- A guard under a rotating scanner on a small robot; keeps fingers and loose leads off the circuit board on the scanner's underside.
- Datum: the scanner's axis; +y is the robot's rear.
- Clamped between hexagonal legs below and spacers above, 5.5 across flats, with M3 screws at (35, 0), (−35, 19.5) and (−35, −19.5).
- The screws have 8.5 mm for this part and their thread in the nylon legs.
- The board above follows a circle of radius 27.4, drawn out toward the motor.
- A motor 24.4 across hangs through this level at (−44.5, 0). Its two wires, 0.8 thick, rise close beside it, within 16 of its axis.
- A four-wire lead comes up from below to a plug 7.5 wide at (0, 13). It must go in with the plug already on it.
- Scanner weight and hand loads pass straight through the legs.
- Indoors. 500 a year.

Only clamping acts on this piece, so a flat sheet does, and laser cutting needs no tool for 500 a year. Black cast acrylic, 1.5 mm thick, cuts cleanly and leaves the screws 7 mm of thread in the legs.

The outline follows the board with a radius of 27.5 mm and reaches out to the three screws in ears 8.6 mm wide. A 9 mm radius blends the long ear into the disc, since acrylic cracks from sharp inner corners. The two short ears have 2 mm at their roots, since 0.5 mm would be little better than a sharp corner. Straight sides would be only 1.3 mm long there and limit the fillet to 0.9 mm, so the 2 mm arc runs from the plate's edge onto the ear's round end.

An arc-shaped cut-out, open at the plate's edge, stays 4 mm clear of the motor. That leaves 3.8 mm of sheet beside the two nearer screw holes.

For the lead, a closed hole would mean threading the plug through. A notch 10 mm wide, open to the rear and reaching in to y = 8, lets plug and wires slide in from the side. It clears the plug by 1.25 mm on each side. At 15 mm a 12 mm finger would pass and touch the board behind the plug, while the 3.75 mm on each side of the plug would still be too little to grip it by hand. So the plug is pulled with the scanner lifted off. At the notch's open mouth a fingertip can still reach the outermost 4 mm of the board, well short of the plug.

The part in build123d (millimetres):

```python
"""Scanner plate."""

from math import sqrt
from build123d import *

DECK_D = 130
M3_CLEAR = 3.4
LEGS = [(35, 0), (-35, -19.5), (-35, 19.5)]
PLATE_T = 1.5
PLATE_R, PLATE_EAR_R, PLATE_BLEND, PLATE_MOTOR_GAP = 27.5, 4.3, 9, 4
PLATE_NOTCH_W = 10  # open to the rear, for the scanner's lead and plug; narrower than a finger
LOBE_R = 12.4
MOTOR_X = -44.5
SPIN_D = 24.4
BASE_SOCKET = (0, -13, 0)  # x, y and turn on the board above, seen from below, so its y runs to the front


def teardrop(big, small, x):
    """Two circles, one at the origin and one at x < 0, joined by their tangents."""
    s = (big - small) / -x
    c = sqrt(1 - s * s)
    a, b = (-big * s, big * c), (x - small * s, small * c)
    with BuildSketch(mode=Mode.PRIVATE) as shape:
        with BuildLine():
            ThreePointArc((a[0], -a[1]), (big, 0), a)
            Line(a, b)
            ThreePointArc(b, (x - small, 0), (b[0], -b[1]))
            Line((b[0], -b[1]), (a[0], -a[1]))
        make_face()
    return shape.face()


with BuildPart() as plate:
    with BuildSketch() as outline:
        add(teardrop(PLATE_R, LOBE_R, MOTOR_X))
        with Locations((LEGS[1][0], 0)):
            Rectangle(DECK_D, DECK_D, align=(Align.MAX, Align.CENTER), mode=Mode.SUBTRACT)
            Rectangle(PLATE_EAR_R, 2 * LEGS[2][1], align=(Align.MAX, Align.CENTER))
        # the short ears are round down to the plate's edge, to make room for the fillet; each circle starts on its outer side, so that its arc is whole at the root
        with Locations(*[Location((x, y), 180) for x, y in LEGS[1:]]):
            Circle(PLATE_EAR_R)
        with Locations((LEGS[0][0] / 2, 0)):
            SlotCenterToCenter(LEGS[0][0], 2 * PLATE_EAR_R)
        fillet(outline.vertices().filter_by(lambda v: PLATE_R - 2 < v.X < PLATE_R), PLATE_BLEND)
        fillet(outline.vertices().filter_by(lambda v: LEGS[1][0] < v.X < LEGS[1][0] + PLATE_EAR_R), 2)
        with Locations((MOTOR_X, 0)):
            Circle(SPIN_D / 2 + PLATE_MOTOR_GAP, mode=Mode.SUBTRACT)
        with Locations((BASE_SOCKET[0], PLATE_R - BASE_SOCKET[1])):
            SlotCenterToCenter(2 * PLATE_R, PLATE_NOTCH_W, rotation=90, mode=Mode.SUBTRACT)
        fillet(outline.vertices().filter_by(lambda v: abs(abs(v.X - BASE_SOCKET[0]) - PLATE_NOTCH_W / 2) < 0.01 and v.Y > PLATE_R - 4), 1)
        with Locations(*LEGS):
            Circle(M3_CLEAR / 2, mode=Mode.SUBTRACT)
    extrude(amount=PLATE_T)

result = plate.part
```
